At the end of each drone arm two lift motors sit back to back, one facing up and one down. Design what holds them.

Datum: the shaft axis, midway between the motors; x outward along the arm.
- Motor faces at z = ±31; M5 screws at (±45, ±45), 4 mm dowels at (29, ±20).
- Arm tube, 48 mm outside: its axis passes through x = −45, z = 0 and rises 3.5° inboard. The tube ends 66 mm inboard of that point. A 6 mm cross pin, 55 mm long, passes through it along y, 131 mm inboard of that point.
- Beside each end of the pin, two M3 × 6 screws sit 22 mm above and below the tube's axis, on seats 27.5 mm to the side of it.
- A hollow post hangs from below on the shaft axis: M18 × 1 thread, with a 19.8 mm pilot above the lower face. Cables pass into it.
- A motor controller lies on each side of the tube, on seats 28.5 mm from its axis. At y < 0 its M3 screws lie 35.5 mm inboard of that point, 18.5 mm above the axis, and 100 mm inboard, 18.5 mm below; at y > 0 above and below are swapped.
- Cover screws, M4, at x = −30, z = ±26, y = ±50.

Each motor pulls 120 N in hover and twice that at most, with up to 17 N·m of torque. Spray and washing. 120,000 a year.

So many seats at fixed angles, 120,000 times a year, call for a die casting. A380 fills thin walls and machines well.

The body is an open frame: two plates, about 3 mm thick, joined at the ends and open from side to side. Near the shaft axis the lower one is 6 to 7 mm thick, for the post. The die halves form this window, and cables can cross it. Bars 9 mm deep reach out to the motor screws, so that these have thread without thick plates.

Slides form the arm sleeve and the post's hole, because neither lies along the die's draw. The sleeve is 53.8 mm outside and clears the controllers by 1.6 mm. The tube is bonded 74 mm deep in a 48.1 mm bore, and a cross pin secures it. A thicker band stiffens the mouth.

The casting carries 1.2 mm of stock on both motor faces at the parting line; the draft leaves 0.4 mm of it at the motor screws. They are milled flat and parallel, so that the two shafts line up. The pilot below the post's thread takes the bending off the thread.

The part in FreeCAD (millimetres):

```python
"""Motor mount."""

import math

import FreeCAD as App
import Part
from FreeCAD import Vector

SIDES = (1, -1)
CAST_DRAFT = 1.5
PITCH = {3: 0.5, 4: 0.7}

XY = App.Placement()
XZ = App.Placement(Vector(), App.Rotation(Vector(1, 0, 0), 90))
YZ = App.Placement(Vector(), App.Rotation(Vector(1, 1, 1), 120))


def four(x, y):
    return [(x, y), (-x, y), (-x, -y), (x, -y)]


POD_LEAN, POD_REACH = 3.5, 45
SLEEVE_D = 54
SOCKET_D = 48.1
CORED_D = 47
MOUNT_LENGTH, TUBE_END, MOUNT_PIN_X = 140, 66, -131
BAND_SCREWS = [(MOUNT_PIN_X, s * 22) for s in SIDES]
PIN_HOLE = 6.1
TUBE_PIN = 55
MOUNT_Z, MOUNT_HALF, MOUNT_STOCK, MOTOR_SCREWS = 31, 27, 1.2, four(45, 45)
SHROUD_SCREWS = [(-30, 26), (-30, -26)]
SHROUD_SEAT = 50
MOTOR_DOWELS = [(29, s * 20) for s in SIDES]
DOWEL_HOLES = (3.98, 4.03)
POST_THREAD = 18
POST_Z = (-166, -19)
POST_SEAT = 19.8
POST_SHOULDER = -27
ESC_Z = 28.5
ESC_SCREWS = [(-100, -18.5), (-35.5, 18.5)]


def rect(x0, x1, y0, y1):
    return [(x0, y0), (x1, y0), (x1, y1), (x0, y1)]


def centred(width, height, x=0, y=0):
    return rect(x - width / 2, x + width / 2, y - height / 2, y + height / 2)


def slope(angle):
    return math.tan(math.radians(angle))


def corners(points, radius, inset, z):
    """The corners of an outline whose sides are drawn in by inset: start, middle and end of each rounding."""
    spots, out = [Vector(x, y, z) for x, y in points], []
    hand = math.copysign(1, sum(a.cross(b).z for a, b in zip(spots, spots[1:] + spots[:1])))
    for k, spot in enumerate(spots):
        a = (spot - spots[k - 1]).normalize()
        b = (spots[(k + 1) % len(spots)] - spot).normalize()
        turn = a.cross(b).z
        spot = spot + (b - a) * (inset * hand / turn)
        r = radius - math.copysign(1, turn * hand) * inset
        half = a.getAngle(b) / 2
        middle = spot + (b - a).normalize() * (r / math.cos(half) - r)
        out.append((spot - a * (r * math.tan(half)), middle, spot + b * (r * math.tan(half))))
    return out


def sketch(points, radius, inset, z):
    """A wire of straight sides and rounded corners."""
    bends = corners(points, radius, inset, z)
    edges = []
    for (start, middle, end), following in zip(bends, bends[1:] + bends[:1]):
        edges.append(Part.Arc(start, middle, end).toShape())
        edges.append(Part.LineSegment(end, following[0]).toShape())
    return Part.Wire(edges)


def twin_pad(points, half, draft, radius, plane=XY):
    """Extrudes an outline to both sides of its parting plane."""
    wires = [sketch(points, radius, slope(draft) * abs(z), z) for z in (-half, 0, half)]
    return Part.makeLoft(wires, True, True).transformed(plane.toMatrix())


def turned(profile):
    """Revolves a profile of (radius, z) about the z axis."""
    # the seam stays clear of the parting lines
    x, y = math.cos(math.radians(60)), math.sin(math.radians(60))
    points = [Vector(r * x, r * y, z) for r, z in profile]
    face = Part.Face(Part.makePolygon(points + points[:1]))
    return face.revolve(Vector(0, 0, 0), Vector(0, 0, 1), 360)


def at_spots(shape, spots, plane):
    return [shape.transformed((plane * App.Placement(Vector(x, y, 0), App.Rotation())).toMatrix()) for x, y in spots]


def bosses(spots, d, z0, z1, draft=0, plane=XY):
    """Round bosses from z0, d across where they end at z1."""
    boss = turned([(0, z0), (d / 2 + slope(draft) * abs(z1 - z0), z0), (d / 2, z1), (0, z1)])
    return at_spots(boss, spots, plane)


def holes(spots, d, z0, z1, draft=0, plane=XY):
    """Holes from their mouth at z0, d across at z1."""
    return bosses(spots, d, z0, z1, draft, plane)


def tapped(spots, d, z0, z1, plane=XY):
    """Blind threads from z0 to z1, drilled three pitches deeper."""
    way, core = math.copysign(1, z1 - z0), (d - PITCH[d]) / 2
    floor = z1 + way * 3 * PITCH[d]
    hole = turned([(0, z0), (d / 2, z0), (d / 2, z1), (core, z1), (core, floor), (0, floor + way * 0.6 * core)])
    return at_spots(hole, spots, plane)


MIDDLE = [(0, 0)]
TIP_TO_POD = App.Placement(Vector(), App.Rotation(Vector(0, 1, 0), -POD_LEAN)) * App.Placement(Vector(POD_REACH, 0, 0), App.Rotation())
SLEEVE, SLEEVE_SIDE = (TIP_TO_POD.inverse() * plane for plane in (YZ, XZ))


def post_core():
    """Drawn square to the sleeve."""
    place = App.Placement(Vector(0, 0, POST_SHOULDER), App.Rotation(Vector(0, 1, 0), POD_LEAN))
    return turned([(0, -34), (8, -34), (7.2, 8), (0, 8)]).transformed(place.toMatrix())


def motor_mount_casting():
    top, bar = MOUNT_Z + MOUNT_STOCK, MOTOR_SCREWS[0][0]
    mount = twin_pad(rect(-49, 48, -top, top), MOUNT_HALF, 1, 1, XZ)
    window = [(-44, -27.5), (-16, -27.5), (-13, -24), (13, -24), (16, -27.5), (44, -27.5), (44, 27.5), (-44, 27.5)]
    mount = mount.cut(twin_pad(window, MOUNT_HALF, -2, 1.5, XZ))
    mount = mount.fuse(twin_pad(rect(-12, 12, -MOUNT_Z, POST_Z[1] - 1), 12, 2, 1.5, XZ))  # boss of the post
    mount = mount.cut(post_core())
    for x, z in four(bar, 1):
        mount = mount.fuse(twin_pad(rect(x - 5, x + 5, z * 22, z * top), bar + 6, 1, 1.5, XZ))
    mount = mount.fuse(bosses(MIDDLE, SLEEVE_D - 0.2, -MOUNT_LENGTH, -1, plane=SLEEVE))
    for side in SIDES:
        mount = mount.fuse(bosses(SHROUD_SCREWS, 8, 0, side * SHROUD_SEAT, 0.8, XZ))
        mount = mount.fuse(bosses([(x, z * s) for x, z in ESC_SCREWS for s in SIDES], 7, 0, side * ESC_Z, CAST_DRAFT, SLEEVE_SIDE))
        mount = mount.fuse(bosses([(MOUNT_PIN_X, 0)], 12, 0, side * TUBE_PIN / 2, CAST_DRAFT, SLEEVE_SIDE))
    mount = mount.fuse(twin_pad(centred(10, SLEEVE_D + 3, MOUNT_PIN_X), TUBE_PIN / 2, CAST_DRAFT, 4, SLEEVE_SIDE))  # band round the socket's mouth
    mount = mount.cut(holes(MIDDLE, CORED_D - 2.6, -MOUNT_LENGTH, 8, 0.6, SLEEVE))
    return mount.removeSplitter()


mount = motor_mount_casting()
for side in SIDES:
    mount = mount.cut(Part.makeBox(110, 110, 40 - MOUNT_Z, Vector(-55, -55, min(side * MOUNT_Z, side * 40))))
    mount = mount.cut(holes(MOTOR_SCREWS, 5, side * MOUNT_Z, side * 20))
    mount = mount.cut(holes(MOTOR_DOWELS, DOWEL_HOLES[0], side * MOUNT_Z, side * 26))
    mount = mount.cut(tapped(BAND_SCREWS, 3, side * TUBE_PIN / 2, side * (TUBE_PIN / 2 - 7), SLEEVE_SIDE))
    mount = mount.cut(tapped(SHROUD_SCREWS, 4, side * SHROUD_SEAT, side * (SHROUD_SEAT - 9), XZ))
    mount = mount.cut(tapped([(x, side * z) for x, z in ESC_SCREWS], 3, side * ESC_Z, side * (ESC_Z - 7), SLEEVE_SIDE))
mount = mount.cut(holes(MIDDLE, POST_THREAD, -MOUNT_Z, POST_Z[1]))
mount = mount.cut(holes(MIDDLE, POST_SEAT, -MOUNT_Z, POST_SHOULDER))
mount = mount.cut(holes(MIDDLE, SOCKET_D, -MOUNT_LENGTH, -TUBE_END, plane=SLEEVE))
mount = mount.cut(holes([(MOUNT_PIN_X, 0)], PIN_HOLE, -ESC_Z, ESC_Z, plane=SLEEVE_SIDE))

result = mount.removeSplitter()
Part.show(result)
```
